- Job: closes a stepper motor at its output end, carries the front bearing and bolts the motor to a machine.
- Datum: stator end face, z = 0, with z toward the output.
- Stator: 52 mm bore, free for 3.5 mm below z = 0. Winding ends fill an octagon 76.6 across flats, outside 55 mm diameter, up to z = 10.4. Four pegs, 3 mm across, stand 0.25 mm proud of the end face at (-24.5, -37.8) and each quarter turn.
- Bearing: 35 x 11, from z = 3 to 14, held both ways.
- Machine: face at z = 18, 86 square; four 6.5 holes on a 69.6 square; 40 mm pilot bore. M6 heads, 10 across, sit behind the flange.
- Four M4 frame screws at (25, -38.5) and each quarter turn; heads 8 x 3.1 bear at z = 13.8.
- Locating pin, 2.5 mm, at (-19.6, -39.5).
- Loads: 315 N radial at the bearing, 60 N axial plus a steady 90 N of bearing preload toward the output, together up to 150 N, torque up to 6.5 N m. About 100 C.
- 20,000 a year.

The cap needs a pocket, fluted corners and a bearing hub in one light piece, and at 20,000 a year that means die casting in A380. Only fits, joint faces and holes are machined.

- The flange is 10 mm thick. Behind it the corners are fluted, so the M6 heads pass.
- An octagonal pocket 13 mm deep clears the winding ends by 2.6 mm at its floor and by at least 0.3 mm at its drafted flats.
- A turned spigot, 51.97 mm and 2.5 long, centres the cap in the stator's bore.
- The bearing sits against a shoulder with a 30 mm bore. A circlip in a 37 mm groove holds its other side, so axial load either way reaches the casting.
- Solid, the hub would be 9 mm thick between bearing and spigot. A cored ring groove 11.5 mm deep leaves about 3 mm round the bearing and 2 mm at the spigot.
- Notches 4.2 mm deep sink the screw heads 1.1 mm below the mounting face.

The part in CadQuery (millimetres):

```python
"""Front cap."""

from math import cos, radians, sin, tan
import cadquery as cq

FLANGE, FLANGE_T, FLANGE_R = 86, 10, 3
MOUNT_SQUARE, MOUNT_D = 69.6, 6.5  # NEMA 34 hole pattern
PILOT_D, PILOT_H = 40, 1.6
FLUTE = 13.25
FLUTE_R = 5
EDGE_R = 3
TIE_AT, NOTCH_W, NOTCH_H = (25, -38.5), 11.5, 4.2
FRONT_CAP_H = 18
M4_CLEAR = 4.5
LEAD_IN, EDGE = 0.4, 0.3
STOCK, OUTER_DRAFT, INNER_DRAFT, CAST_R = 0.5, 1, 2, 1
POCKET_FLAT, POCKET_R = 39, 6  # octagonal room for the end turns
FRONT_POCKET_H = 13
HUB_GROOVE_RADII, HUB_GROOVE_H = (20.3, 24), 12
SPIGOT_H, SPIGOT_PLAY = 2.5, 0.03
DOWEL_AT = (-19.6, -39.5)
DOWEL_D = 2.5
DOWEL_HOLE_H = 5.2
LIP_D = 30
LIP_T = 3
HOUSING_SCREW_AT = (-24.5, -37.8)
RELIEF_D = 5
POLES = 8
BORE_D = 52
BEARING_D = 35
BEARING_W = 11
BORE_CLIP = (37, 1.5, 3.4)  # DIN 472 35: groove, thickness, width
CLIP_PLAY = 0.1
POLE_PITCH = 360 / POLES


def turned(point, angle):
    c, s = cos(radians(angle)), sin(radians(angle))
    return (point[0] * c - point[1] * s, point[0] * s + point[1] * c)


def around(points, count):
    return [turned(p, k * 360 / count) for k in range(count) for p in points]


def lean(height, angle):
    return height * tan(radians(angle))


TIE_HOLES = around([TIE_AT], 4)
HOUSING_HOLES = around([HOUSING_SCREW_AT], 4)


def level(z):
    return cq.Workplane("XY", origin=(0, 0, z))


def lathed(corners):
    """A section of (radius, height) corners, turned about z."""
    return cq.Workplane("XZ").polyline(corners).close().revolve(360, (0, 0, 0), (0, 1, 0))


def body_outline():
    """The square with fluted corners."""
    half, wall = FLANGE / 2, FLANGE / 2 - FLUTE
    corners = around([(half, -wall), (half, wall), (wall, wall)], 4)
    inside = cq.selectors.BoxSelector((-wall - 1, -wall - 1, -1), (wall + 1, wall + 1, 1))
    return (
        cq.Sketch()
        .polygon([*corners, corners[0]])
        .vertices(inside)
        .fillet(FLUTE_R)
        .reset()
        .vertices(">X or <X or >Y or <Y")
        .fillet(EDGE_R)
        .reset()
    )


def bearing_hub():
    """The cap's hub as cast, from its floor to just inside the stator bore."""
    tip, root = -SPIGOT_H - STOCK, FRONT_POCKET_H + 1
    radius = BORE_D / 2 + STOCK
    return lathed([(0, tip), (radius + lean(tip, INNER_DRAFT), tip), (radius + lean(root, INNER_DRAFT), root), (0, root)])


def hub_groove():
    """The cored ring between the bearing's boss and the spigot."""
    tip = -SPIGOT_H - STOCK
    (inner, outer), floor, slope = HUB_GROOVE_RADII, tip + HUB_GROOVE_H, lean(HUB_GROOVE_H, INNER_DRAFT)
    groove = lathed([(inner, tip), (outer, tip), (outer - slope, floor), (inner + slope, floor)])
    return groove.faces(">Z").edges().fillet(CAST_R)


def dowel_hole():
    """A blind hole with a broken mouth, for a dowel."""
    radius = DOWEL_D / 2
    hole = lathed([(0, 0), (radius + EDGE, 0), (radius, EDGE), (radius, DOWEL_HOLE_H), (0, DOWEL_HOLE_H + lean(radius, 31))])
    return hole.translate((*DOWEL_AT, 0))


def notch_core():
    """One of the four tie screw notches."""
    length = 2 * NOTCH_W - 1.5
    return (
        cq.Workplane("XY", origin=(TIE_AT[0], TIE_AT[1] - NOTCH_W / 2, FRONT_CAP_H + 2 * STOCK))
        .placeSketch(cq.Sketch().rect(NOTCH_W, length).vertices().fillet(5).reset())
        .extrude(-NOTCH_H - 2 * STOCK, taper=INNER_DRAFT)
        .faces("<Z")
        .edges()
        .fillet(0.6)
    )


def front_cap_casting():
    top = FRONT_CAP_H + STOCK
    body = level(top).placeSketch(body_outline()).extrude(-top - STOCK, taper=OUTER_DRAFT)
    flange = (
        level(top)
        .placeSketch(cq.Sketch().rect(FLANGE, FLANGE).vertices().fillet(FLANGE_R).reset())
        .extrude(-FLANGE_T - STOCK, taper=OUTER_DRAFT)
    )
    pilot = level(top).circle(PILOT_D / 2 + STOCK).extrude(PILOT_H)
    octagon = (
        cq.Sketch()
        .regularPolygon(POCKET_FLAT / cos(radians(POLE_PITCH / 2)), POLES, POLE_PITCH / 2)
        .vertices()
        .fillet(POCKET_R)
        .reset()
    )
    pocket = (
        level(-STOCK)
        .placeSketch(octagon)
        .extrude(FRONT_POCKET_H + STOCK, taper=INNER_DRAFT)
        .faces(">Z")
        .edges()
        .fillet(2 * CAST_R)
    )
    # Reliefs in the thick corners, which also clear the stator's pegs
    reliefs = (
        level(-STOCK)
        .pushPoints(HOUSING_HOLES)
        .circle(RELIEF_D / 2)
        .extrude(FRONT_POCKET_H + 2, taper=INNER_DRAFT)
        .faces(">Z")
        .edges()
        .fillet(CAST_R)
    )
    cap = (
        body.union(flange)
        .union(pilot)
        .cut(pocket)
        .union(bearing_hub())
        .edges()
        .filter(
            lambda e: e.geomType() == "CIRCLE"
            and abs(e.Center().z - FRONT_POCKET_H) < 0.001
            and abs(e.radius() - BORE_D / 2 - 1) < 1
        )
        .fillet(CAST_R)
        .cut(hub_groove())
        .cut(reliefs)
    )
    notch = notch_core()
    for k in range(4):
        cap = cap.cut(notch.rotate((0, 0, 0), (0, 0, 1), 90 * k))
    return cap


def turned_envelope():
    """What the lathe leaves: the spigot, both faces, the pilot and the bearing's bore."""
    spigot, pilot, seat = (BORE_D - SPIGOT_PLAY) / 2, PILOT_D / 2, BEARING_D / 2
    mouth, clip = FRONT_CAP_H + PILOT_H, LIP_T + BEARING_W
    clip_end = clip + BORE_CLIP[1] + CLIP_PLAY
    return lathed([
        (LIP_D / 2, -SPIGOT_H),
        (spigot - LEAD_IN, -SPIGOT_H),
        (spigot, -SPIGOT_H + LEAD_IN),
        (spigot, 0),
        (FLANGE, 0),
        (FLANGE, FRONT_CAP_H),
        (pilot, FRONT_CAP_H),
        (pilot, mouth - LEAD_IN),
        (pilot - LEAD_IN, mouth),
        (seat + LEAD_IN, mouth),
        (seat, mouth - LEAD_IN),
        (seat, clip_end),
        (BORE_CLIP[0] / 2, clip_end),
        (BORE_CLIP[0] / 2, clip),
        (seat, clip),
        (seat, LIP_T),
        (LIP_D / 2, LIP_T),
    ])


cap = front_cap_casting().intersect(turned_envelope()).cut(dowel_hole())

result = (
    cap.copyWorkplane(level(FRONT_CAP_H))
    .rarray(MOUNT_SQUARE, MOUNT_SQUARE, 2, 2)
    .cskHole(MOUNT_D, MOUNT_D + 2 * EDGE, 90)
    .pushPoints(TIE_HOLES)
    .hole(M4_CLEAR)
)
```
